- Upright side wall of an operator panel that hangs from a swing arm. Upper and lower caps are joined only by the two sides.
- Datum: the panel's vertical centre plane and its mid-height.
- The caps' facing rims are 358 apart. Each rim is 18 wide, from 220 to 238 off the centre plane. One M6 screw passes through each, 229 off the centre plane and midway between front and back, and reaches 9 beyond the rim.
- Front and back plates, 3 thick, lie on the sides. Their outer faces are 110 apart, and they are held 229 off the centre plane, 150 above and below mid-height.
- Between the sides, 440 must stay free for a screen and switches.
- Load: 12 kg hangs on the pair, and operators push and pull the panel around.
- Wiped down, indoors.
- 24 a year.

The panel's caps and plates all screw to its two sides: caps at the ends, plates at front and back. A solid bar, 16 x 104 x 358, takes all those threads directly. A folded sheet would need nuts or welded blocks at twelve places per panel.

The depth follows from the plates: 110 less two of 3 mm. The 16 width stays inside the caps' 18 rim, leaves 442 free between the sides, and has enough metal round an M4 thread.

Each end has one M6 thread. Half of 12 kg is about 60 N, so the screws are sized for rough handling rather than weight. The front and back edges each have two M4 threads.

The bar is sawn from 16 mm 6061 plate and milled to 104 x 358, with its four long edges rounded to 2. Then it is drilled and tapped. It is powder coated to match the caps, with the threads masked.

CAD program (build123d, mm):

```python
"""Panel side. Origin: the middle of its lower end, 229 off the panel's centre plane and 179 below mid-height; x runs across the panel, z up."""

from collections import namedtuple
from build123d import *

def both(half, middle=0):
    return middle - half, middle + half


RIVET_HOLE = {5: 7, 6: 9, 8: 11}  # walls thinner than a screw's diameter take a rivet nut
PITCH = {3: 0.5, 4: 0.7, 5: 0.8, 6: 1, 8: 1.25, 10: 1.5, 12: 1.75, 16: 2, 22: 1}
CELL_X = (3095, 5625)
CELL_Y = (-1050, 750)
POST_X, POST_Y = (CELL_X[0] + 95, CELL_X[1] - 95), (CELL_Y[0] + 95, CELL_Y[1] - 95)
SWING_ANGLE = -80.5
SWING_L = 1520
SWING_Z = 2572
PANEL_TOP = 1742
PANEL_W = 476
PANEL_H = 462
PANEL_DEEP = 110
PANEL_TURN = -40
CAP_H = 52
CUT = Mode.SUBTRACT
WAYS = {"+x": (1, 0, 0), "-x": (-1, 0, 0), "+y": (0, 1, 0), "-y": (0, -1, 0), "+z": (0, 0, 1), "-z": (0, 0, -1)}
ACROSS = {"+x": "+y", "-x": "-y", "+y": "-x", "-y": "+x", "+z": "+x", "-z": "+x"}
Screws = namedtuple("Screws", "head d length grip places sunk nut", defaults=[0, False])


def at(x, y, z, way="+z", turn=0):
    """A place whose z points that way; where that way is level, its y points up."""
    return Plane((x, y, z), WAYS[ACROSS[way]], WAYS[way]).location * Rot(0, 0, turn)


def grid(xs, ys, zs, way="+z", turn=0):
    xs, ys, zs = (v if hasattr(v, "__iter__") else [v] for v in (xs, ys, zs))
    return [at(x, y, z, way, turn) for x in xs for y in ys for z in zs]


def each(frames, *places):
    return [frame * place for frame in frames for place in places]


def spot(place, x=0, y=0, z=0):
    return tuple(round(v, 9) for v in (place * Pos(x, y, z)).position)


def heading(place):
    return tuple(round(v, 6) for v in place.z_axis.direction)


def plane(axis, offset):
    return axis.offset(offset) if isinstance(axis, Plane) else {"x": Plane.YZ.offset(offset), "y": Plane.XZ.offset(-offset), "z": Plane.XY.offset(offset)}[axis]


def pad(axis, start, end, w, h, r, *centres, mode=Mode.ADD):
    """Rectangles w x h with corner radius r, extruded along the axis."""
    with BuildSketch(plane(axis, start)) as sketch:
        with Locations(*centres or [(0, 0)]):
            RectangleRounded(w, h, r) if r else Rectangle(w, h)
    extrude(sketch.sketch, amount=end - start, dir=WAYS["+" + axis], mode=mode)


def tapped(d, depth, *places):
    """Threads down from these places, with the core hole two pitches deeper."""
    with Locations(*places):
        for across, deep in ((d, depth), (round(d - PITCH[d] + 0.001, 1), depth + 2 * PITCH[d])):
            Cylinder(across / 2, deep, align=(Align.CENTER, Align.CENTER, Align.MAX), mode=CUT)


def screws_in(part, places, screws, depths):
    """Those screws that pass through a copy of the piece at one of these depths, in the piece's own frame."""
    box, found = part.bounding_box(), {}
    spans = list(zip(box.min, box.max))
    for local in (place.inverse() * screw for place in places for screw in screws.places):
        head, way = tuple(local.position), heading(local)
        if any(all(low < v - depth * w < high for (low, high), v, w in zip(spans, head, way)) for depth in depths):
            found[tuple(round(v + 0.013, 1) for v in head + way)] = local
    return list(found.values())


def thread_depth(screws):
    return screws.length - screws.grip + 2 * PITCH[screws.d]


def tapped_holes(part, places, *patterns):
    """Where the drill would break out behind, the thread goes right through; a thin wall gets the hole for a rivet nut."""
    solid = part.solid()
    for screws in patterns:
        holes, depth = each(screws_in(part, places, screws, [screws.grip + 1]), Pos(0, 0, -screws.grip)), thread_depth(screws)
        if screws.nut:
            with Locations(*holes):
                Cylinder(RIVET_HOLE[screws.d] / 2, 2 * screws.d, align=(Align.CENTER, Align.CENTER, Align.MAX), mode=CUT)
            continue
        point = depth + 2 * PITCH[screws.d] + 0.3 * screws.d
        blind = [solid.is_inside(spot(hole, 0.4 * screws.d, 0.3 * screws.d, -point)) for hole in holes]
        for kind in set(blind):
            tapped(screws.d, depth if kind else point, *[hole for hole, b in zip(holes, blind) if b == kind])


MAST = Pos(POST_X[0] + 20, POST_Y[0] + 73, 0)
SWING = MAST * at(0, 0, SWING_Z, turn=SWING_ANGLE)
PANEL_HEAD = at(*spot(SWING, SWING_L)[:2], PANEL_TOP, turn=PANEL_TURN)
PANEL_FACE = PANEL_HEAD * at(0, -PANEL_DEEP / 2, -PANEL_H / 2, "-y")
PANEL_CAP_AT = [PANEL_HEAD, PANEL_HEAD * at(0, 0, -PANEL_H, "-z")]
PANEL_SIDE_AT = each([PANEL_HEAD], *grid(both(PANEL_W / 2 - 9), 0, CAP_H - PANEL_H))
PANEL_CAP_SCREWS = Screws("button", 6, 25, 16, each(PANEL_CAP_AT, *grid(both(PANEL_W / 2 - 9), 0, -36)), sunk=36)
PANEL_FRONT_AT = [PANEL_FACE]
PANEL_BACK_AT = [PANEL_HEAD * at(0, PANEL_DEEP / 2, -PANEL_H / 2, "+y")]
PANEL_PLATE_SCREWS = Screws("button", 4, 10, 3, each(PANEL_FRONT_AT + PANEL_BACK_AT, *grid(both(PANEL_W / 2 - 9), both(150), 0)))

with BuildPart() as p:
    pad("z", 0, PANEL_H - 2 * CAP_H, 16, PANEL_DEEP - 6, 2)
    tapped_holes(p.part, PANEL_SIDE_AT, PANEL_CAP_SCREWS, PANEL_PLATE_SCREWS)

result = p.part
```
